- Purpose: closes a lamp pocket in the underside of a bridge, carries the diffuser in it and masks its light to a line
- Datum: middle of four M3 threads in the bridge, at (±25.25,±59); y to the rear (mm)
- Diffuser: its window, 9 wide, stands down 1 along y=-11.5, from x=-41.5 to -5.5
- Lamp's cable header hangs down within x=-18 to -11, y=-38 to -30; its lead leaves toward the front
- Bridge's rib, 10 wide on x=0, stands down 1 from the front to y=-29.3
- Cable clamp's boss, 8 wide on y=-47, reaches in from the left to x=-23.3
- The bridge's ceiling is flat from x=-34.5 to beyond x=40, and from y=-69 to 70
- A wafer passes 5.3 below the ceiling: no screw may stand out, and reflections of the lamp's infrared light disturb the sensor
- Clean air; 150 a year

Every millimetre here is taken from the wafer's passage, so the part is flat 5052 sheet, 1 thick, cut by laser and anodised black against reflections. The light is infrared, and the usual organic black dyes let much of it through to the bright metal. The order must therefore ask for an inorganic black, coloured electrolytically with metal salts.

A plain M3 countersunk head is 1.9 high and would stand out of it. Small heads of 4.5 need only 0.75, so the countersinks are 4.7 across and the screws lie flush.

The plate measures 66 × 130 with corners of 6, which leaves 6 from the rear and front screws to the edge. The light's opening is 9.6 wide, 0.3 clear of the window on each side. The window is longer than the plate reaches, so the opening runs out through the left edge.

Further cut-outs clear the rib by 0.3 and the boss by 1. A 9 × 23 opening lets the header and its lead through. With the rib as deep as the sheet is thick, the underside is level.

The model, in build123d:

```python
"""Lamp shield. Carries the diffuser and masks its light to a line; its screws lie flush over the wafer's passage.

The origin is the brief's datum, on the shield's underside. The constants count x and y from the axis of the wafer's chuck,
where the origin lies at SHIELD_AT. The rail is a part on top of the bridge; its screws go into the rib.
"""

from build123d import *

RAIL_THREAD = 6.35
CLEAR = {2.5: 2.9, 3: 3.4, 4: 4.5, RAIL_THREAD: 6.8}
SMALL_HEAD_SINK = 4.7
SLOT_Y = -41.5
BRIDGE_LEFT = -120
BRIDGE_FRONT = -109
RAIL_X = -76  # centre line of the rail and of the four shield screws
SHIELD_AT = (RAIL_X, -30)
SHIELD_PITCH = (50.5, 118)
SHIELD_W, SHIELD_L, SHIELD_T, SHIELD_R, APERTURE_PLAY = 66, 130, 1, 6, 0.3
RAIL_AT = (RAIL_X, -77)
RAIL_PITCH = 25.4
RAIL_HOLES = [(RAIL_AT[0], RAIL_AT[1] + (k - 0.5) * RAIL_PITCH) for k in range(3)]
RIB_W = 10
LAMP_AT = (-99.5, -51.5)
LAMP_L = 36
DIFFUSER_WALL = 1.5
TROUGH_W = 6
LAMP_PLUG_AT, PLUG_ROOM_W, PLUG_ROOM_Y = (-90.5, -63.5), 9, (-82, -59)  # a side-entry header, outside the wafer's sweep
GLOW_W = TROUGH_W + 2 * DIFFUSER_WALL
LAMP_LEAD_AT = (-108, -62)
CLAMP_PITCH = 9.5
BRIDGE_CLAMP_Y = -77
BOSS_W = 8
BOSS_PLAY = 1
FLIP = Rot(180, 0, 0)


def span(x0, x1, y0, y1, r=0, mode=Mode.ADD):
    """A rectangle between its edges."""
    with Locations(((x0 + x1) / 2, (y0 + y1) / 2)):
        if r:
            RectangleRounded(x1 - x0, y1 - y0, r, mode=mode)
        else:
            Rectangle(x1 - x0, y1 - y0, mode=mode)


def rib(play=0):
    """Takes the rib's outline out of a sketch, from the bridge's front to the second rail screw."""
    SlotCenterPoint((RAIL_X, BRIDGE_FRONT), RAIL_HOLES[1], RIB_W + 2 * play, mode=Mode.SUBTRACT)


def clamp_boss(play=0):
    """Takes the outline of the lead clamp's boss out of a sketch, from the bridge's left to the clamp's inner screw."""
    SlotCenterPoint((BRIDGE_LEFT, BRIDGE_CLAMP_Y), (LAMP_LEAD_AT[0] + CLAMP_PITCH / 2, BRIDGE_CLAMP_Y), BOSS_W + 2 * play, mode=Mode.SUBTRACT)


def plug_room(r, mode=Mode.SUBTRACT):
    span(LAMP_PLUG_AT[0] - PLUG_ROOM_W / 2, LAMP_PLUG_AT[0] + PLUG_ROOM_W / 2, *PLUG_ROOM_Y, r, mode)


with BuildPart() as shield:
    with BuildSketch():
        RectangleRounded(SHIELD_W, SHIELD_L, SHIELD_R)
        with Locations((LAMP_AT[0] - SHIELD_AT[0], SLOT_Y - SHIELD_AT[1])):
            RectangleRounded(LAMP_L + 2 * APERTURE_PLAY, GLOW_W + 2 * APERTURE_PLAY, SHIELD_T, mode=Mode.SUBTRACT)
        with Locations(-Vector(SHIELD_AT)):
            rib(APERTURE_PLAY)
            clamp_boss(BOSS_PLAY)
            plug_room(SHIELD_T)
    extrude(amount=SHIELD_T)
    with Locations(FLIP), GridLocations(*SHIELD_PITCH, 2, 2):
        CounterSinkHole(CLEAR[3] / 2, SMALL_HEAD_SINK / 2, counter_sink_angle=90)

result = shield.part
```
